After each pack, the user of a sealant gun pulls the push rod back by a cross handle at its end.

What the handle must do:
- Give a finger room on each side of the 8 mm rod.
- Take a pull of 200 N, shared between the two sides and centred 18 mm from the rod's axis.
- Fit the rod's end: a 4.9 mm tenon behind a 45° shoulder that widens to 8 mm. The tenon is riveted over at the back, where its head must not stand out.
- Stay within 80 mm overall, to fit the gun's storage space.
- Have no sharp edges, and stand rain.

We need 50,000 a year.

A plain round bar is enough for two fingers, and cheap to cut from stock. I take bright C45, 9 mm in diameter and 64 mm long, zinc plated. That leaves 28 mm on each side of the rod, with the ends chamfered 0.5 mm.

The weakest section is at the cross hole. It carries 100 N × 18 mm = 1,800 N·mm on roughly 16 mm³, or about 110 MPa, which is low for this steel.

The 5 mm hole has a 90° countersink of 7 mm on both sides. The front one seats the rod's shoulder, so that the joint centres itself and a push on the handle doesn't rest on a sharp step. The rear one gives the riveted tenon room to spread below the surface, and the head formed there takes the pull. With both sides alike, the bar can be fitted either way round.

The part in FreeCAD (millimetres):

```python
"""Crossbar."""

import FreeCAD as App
import Part
from FreeCAD import Vector

BAR_D = 9
BAR_L = 64
TENON_D = 5
BAR_SINK = 7

bar = Part.makeCylinder(BAR_D / 2, BAR_L, Vector(0, 0, -BAR_L / 2))
rims = [e for e in bar.Edges if isinstance(e.Curve, Part.Circle)]
bar = bar.makeChamfer(0.5, rims)

bar = bar.cut(Part.makeCylinder(TENON_D / 2, BAR_D + 2, Vector(-BAR_D / 2 - 1, 0, 0), Vector(1, 0, 0)))

# 90 degree countersinks, run 1 mm past the bar
sink_h = BAR_SINK / 2 + 1
for side in (1, -1):
    tip = Vector(side * (BAR_D / 2 - BAR_SINK / 2), 0, 0)
    bar = bar.cut(Part.makeCone(0, sink_h, sink_h, tip, Vector(side, 0, 0)))

result = bar
Part.show(result)
```
